At shoulder and elbow of our robot, the arm's hub is screwed to a reducer with an open bore in its middle. Your piece shuts that bore and lets a fitter add grease through an M10 port.

Datum: the hub's outer face. The hub's web is 22 thick with a 32 mm bore; behind it the reducer's bore is 32 too. The seal has to be in the reducer, so that no grease gets between the two faces. The hub has four M5 threads on a 44 circle. Screw heads stand round them, and 59 mm across is free. Greasing may bring 5 bar. Two per robot, 400 a year, and the same piece must fit both joints.

It is a flanged plug turned from C45. The shank is 31.96 in diameter, 0.04 less than both bores, and 31 long: through the 22 mm web and 9 mm into the reducer. That puts the O-ring groove wholly inside the reducer's bore. The groove is 27 across and 4.15 wide, and squeezes a 3 mm cord by about a sixth.

The flange is 54 across, so it covers the 44 circle and clears the screw heads round it. At 6 mm thick it has no trouble with the load: 5 bar on a 32 mm bore is only 400 N over four M5 screws.

An 18 mm hole from the inner end leads the grease out. It stops 14 mm below the flange's outer face, and that length takes the M10 thread. The plug is turned in two chuckings, drilled, tapped and blackened.

The model, in build123d:

```python
"""Locating plug."""

import math
from collections import namedtuple
from functools import cache
from build123d import *

UP = (0, 0, 1)
RIGHT = (1, 0, 0)
FRONT = (0, 1, 0)
FIT = 0.04  # play of a pilot, taken off the shaft
LEAD = 0.5
MARK_W = 6
MARK_DEPTH = 4
Thread = namedtuple("Thread", "pitch clear head counterbore key")
METRIC = {
    3: Thread(0.5, 3.4, 5.5, 6.5, 2.5), 4: Thread(0.7, 4.5, 7, 8, 3), 5: Thread(0.8, 5.5, 8.5, 10, 4),
    6: Thread(1, 6.6, 10, 11, 5), 8: Thread(1.25, 9, 13, 15, 6), 10: Thread(1.5, 11, 16, 18, 8),
    12: Thread(1.75, 13.5, 18, 20, 10), 16: Thread(2, 17.5, 24, 26, 14), 18: Thread(1, 19, 24, 26, 14),
}
CARRIER_BORE = 32
GROOVE_DEPTH = 2.5
GROOVE_W = 4.15
HUB_WEB = 22
PLUG_D = 54
PLUG_T = 6
PLUG_IN = 9
PLUG_PCD = 44
Holes = namedtuple("Holes", "kind size spots way depth sink", defaults=(0,))
Round = namedtuple("Round", "at way d depth cored fit lead", defaults=(0, False, LEAD))
Groove = namedtuple("Groove", "at way d width bore")
Pocket = namedtuple("Pocket", "at way width length depth radius", defaults=(10,))
Mark = namedtuple("Mark", "at way along length depth", defaults=(MARK_DEPTH,))
Turned = namedtuple("Turned", "start outside inside grooves sharp", defaults=((), (), ()))
ABOVE = (Align.CENTER, Align.CENTER, Align.MIN)
ORIGIN = (0, 0, 0)


def facing(at, way):
    return Plane(at, x_dir=FRONT if way[0] else RIGHT, z_dir=way)


def seat(at, way=UP, turn=0):
    return facing(at, way).location * Rot(0, 0, turn)


def spots_on(at, way, points):
    return [tuple(round(v, 4) for v in facing(at, way).from_local_coords(point)) for point in points]


def bolt_circle(at, way, pcd, count, start=None):
    turns = [math.radians((180 / count if start is None else start) + 360 * k / count) for k in range(count)]
    return spots_on(at, way, [(pcd / 2 * math.cos(t), pcd / 2 * math.sin(t)) for t in turns])


def tap_drill(size):
    return round(size - METRIC[size].pitch + 0.01, 1)


def drilled_depth(holes):
    """How deep the drill's full diameter goes."""
    return holes.depth + {"tap": 2.5 * METRIC.get(holes.size, METRIC[4]).pitch, "ream": 2}.get(holes.kind, 0)


def hole_profile(holes):
    r, depth = holes.size / 2, holes.depth
    if holes.kind in ("tap", "ream"):
        core, floor = tap_drill(holes.size) / 2 if holes.kind == "tap" else r, drilled_depth(holes)
        return [(0, 0), (r, 0), *[(r, -depth), (core, -depth)] * (core < r), (core, -floor), (0, -floor - core * math.tan(math.radians(20)))]
    if holes.kind in ("clear", "sunk"):
        r = METRIC[holes.size].clear / 2
    mouth = [(r, 0)]
    if holes.kind == "sunk":
        mouth = [(1.125 * holes.size, 0), (r, r - 1.125 * holes.size)]
    elif holes.sink:
        head = METRIC[holes.size].counterbore / 2
        mouth = [(head, 0), (head, -holes.sink), (r, -holes.sink)]
    return [(0, 0), *mouth, (r, -depth), (0, -depth)]


def round_profile(cut):
    r, lead = cut.d / 2, cut.lead * cut.fit
    return [(0, 0), (r + lead, 0), *[(r, -lead)] * cut.fit, (r, -cut.depth), (0, -cut.depth)]


def stepped(piece, inside=False):
    """The (radius, z) line along the steps, with a lead-in on each edge that stands out."""
    line, out = [], -1 if inside else 1
    steps = (piece.inside or [(0, piece.outside[-1][1])]) if inside else piece.outside
    for k, (d, end) in enumerate(steps):
        r, begin = d / 2, steps[k - 1][1] if k else piece.start
        first = d > 0 and (k == 0 or out * (d - steps[k - 1][0]) > 4 * LEAD)
        last = d > 0 and end not in piece.sharp and (k == len(steps) - 1 or out * (d - steps[k + 1][0]) > 4 * LEAD)
        line += [(r - out * LEAD, begin), (r, begin + LEAD)] if first else [(r, begin)]
        line += [(r, end - LEAD), (r - out * LEAD, end)] if last else [(r, end)]
    return line


def outline(points, radius=0):
    """A polygon; radius rounds all its corners, or is a list with one for each."""
    with BuildSketch() as sketch:
        with BuildLine():
            Polyline(*points, close=True)
        make_face()
        radii = radius if isinstance(radius, list) else [radius] * len(points)
        for size in sorted(set(radii) - {0}):
            fillet([sketch.vertices().sort_by_distance((*point, 0))[0] for point, r in zip(points, radii) if r == size], size)
    return sketch.sketch


def oblong(width, length, radius=0, at=(0, 0)):
    return outline([(at[0] + u * width / 2, at[1] + v * length / 2) for u, v in ((1, 1), (-1, 1), (-1, -1), (1, -1))], radius)


def key_slot(width, length, turn=90):
    with BuildSketch() as slot:
        SlotOverall(length, width, rotation=turn)
    return slot.sketch


def revolved(profile, radius=0):
    with BuildPart() as solid:
        revolve(Plane.XZ * outline(profile, radius), Axis.Z)
    return solid.part


def rod(d, length, at=ORIGIN, way=UP, mode=Mode.ADD):
    with Locations(seat(at, way)):
        Cylinder(d / 2, length, align=ABOVE, mode=mode)


def tube(outside, bore, z0, z1, mode=Mode.ADD):
    add(revolved([(bore / 2, z0), (outside / 2, z0), (outside / 2, z1), (bore / 2, z1)]), mode=mode)


def spun(profile, at=ORIGIN, way=UP, radius=0, mode=Mode.ADD):
    add(seat(at, way) * revolved(profile, radius), mode=mode)


def prism(sketch, length, at=ORIGIN, way=UP, mode=Mode.ADD):
    extrude(facing(at, way) * sketch, length, dir=way, mode=mode)


def machine(cuts):
    for cut in cuts:
        if isinstance(cut, Holes):
            drill = revolved(hole_profile(cut))
            with Locations(*[seat(spot, cut.way) for spot in cut.spots]):
                add(drill, mode=Mode.SUBTRACT)
        elif isinstance(cut, Round):
            spun(round_profile(cut), cut.at, cut.way, mode=Mode.SUBTRACT)
        elif isinstance(cut, Groove):
            rod(cut.d, cut.width, cut.at, tuple(-v for v in cut.way), Mode.SUBTRACT)
        elif isinstance(cut, Pocket):
            prism(oblong(cut.width, cut.length, cut.radius), -cut.depth, cut.at, cut.way, Mode.SUBTRACT)
        elif isinstance(cut, Mark):
            extrude(Plane(cut.at, x_dir=cut.along, z_dir=cut.way) * key_slot(MARK_W, cut.length, 0), -cut.depth, dir=cut.way, mode=Mode.SUBTRACT)
        else:
            extrude(facing(cut.at, cut.way) * oblong(cut.width, cut.length, cut.radius), 7, both=True, mode=Mode.SUBTRACT)


def lathe(piece):
    spun(stepped(piece) + stepped(piece, inside=True)[::-1])
    for z, width, d in piece.grooves:
        tube(d + 10, d, z, z + width, Mode.SUBTRACT)


PLUG_GROOVE = (-HUB_WEB - PLUG_IN + 2.5, GROOVE_W, CARRIER_BORE - 2 * GROOVE_DEPTH)
PLUG = Turned(-HUB_WEB - PLUG_IN, [(CARRIER_BORE - FIT, 0), (PLUG_D, PLUG_T)], [(18, -8), (0, PLUG_T)], [PLUG_GROOVE])
PLUG_CUTS = [
    Holes("clear", 5, bolt_circle((0, 0, PLUG_T), UP, PLUG_PCD, 4), UP, PLUG_T),
    Holes("tap through", 10, [(0, 0, PLUG_T)], UP, PLUG_T + 8),  # grease plug
]


def turned_piece(piece, cuts=()):
    with BuildPart() as part:
        lathe(piece)
        machine(cuts)
    return part.part


@cache
def make_locating_plug():
    return turned_piece(PLUG, PLUG_CUTS)


result = make_locating_plug()
```
